- Flange between a roof mast and the hollow drum that carries a vehicle's scanner; 100 a year.
- Datum: the mast's axis and its flat top, 1 mm above the plastic hood.
- The mast is 60 mm outside and 40 mm inside, with four M5 threads on a 50 mm circle.
- The drum's foot is a ring from 118 to 146 mm diameter. Four M5 screws come down through it on a 137 mm circle, 45 degrees from the mast's, and reach 7 mm below the foot.
- An O-ring of 122 mm bore and 2 mm cord seals the foot.
- A 5 mm cable passes up the middle.
- Drum and scanner weigh 3 kg, centred about 70 mm up; allow 5 g.
- Full weather. Water must not reach the cable.

The two screw circles differ widely, so a flat ring can be fixed to the mast first and take the drum afterwards. The mast's screw heads then lie inside the drum's 118 mm bore.

The drum's screws reach 7 mm down, so I take 8 mm plate and tap it through. The load is small: 3 kg at 5 g, 70 mm up, gives about 10 N m, or some 150 N on each of two mast screws.

5052 plate is laser-cut to 153 mm outside, which overhangs the drum's foot, with a 24 mm bore for the cable. The four mast holes are 5.5 mm.

The O-ring groove is milled afterwards, 2.7 mm wide and 1.5 mm deep, which squeezes the cord by a quarter. It lies under the drum's foot and inside its screws, so water that follows a thread stays outside the seal. Powder coating finishes the part.

CAD program (FreeCAD, mm):

```python
"""Drum ring. The drum's base flange, screwed to the mast on flange sealant just above the hood. Its O-ring lies inside the drum's screws."""

import math
import FreeCAD as App
import Part
from FreeCAD import Vector

DRUM_LIP = 153
DRUM_RING_T = 8
DRUM_SCREW_CIRCLE = 137
DRUM_SEAL = 122
CORD = 2
GROOVE_W = 2.7
GROOVE_H = 1.5
MAST_D = 60
MAST_WALL = 10
GROMMET_D = 24
FAR = 1000


def polar(radius, degrees):
    return radius * math.cos(math.radians(degrees)), radius * math.sin(math.radians(degrees))


def about(size, middle=0):
    return middle - size / 2, middle + size / 2


def holes(d, spots, start=-FAR, end=FAR):
    return [Part.makeCylinder(d / 2, end - start, Vector(x, y, start)) for x, y in spots]


def circle_of(count, diameter, first=45):
    return [polar(diameter / 2, first + k * 360 / count) for k in range(count)]


DRUM_SCREWS, MAST_SCREWS = circle_of(4, DRUM_SCREW_CIRCLE, 0), circle_of(4, MAST_D - MAST_WALL)


def seal_groove(bore, face):
    inner, outer = about(GROOVE_W, (bore + CORD) / 2)
    groove = plain_ring(2 * inner, 2 * outer, GROOVE_H)
    return groove.translated(Vector(0, 0, face - GROOVE_H))


def drum_ring_blank():
    return plain_ring(GROMMET_D, DRUM_LIP, DRUM_RING_T)


def plain_ring(bore, outside, height):
    return Part.makeCylinder(outside / 2, height).cut(Part.makeCylinder(bore / 2, height))


ring = drum_ring_blank()
ring = ring.cut(seal_groove(DRUM_SEAL, DRUM_RING_T))
ring = ring.cut(holes(5.5, MAST_SCREWS))
ring = ring.cut(holes(5, DRUM_SCREWS))  # M5

result = ring.removeSplitter()
Part.show(result)
```
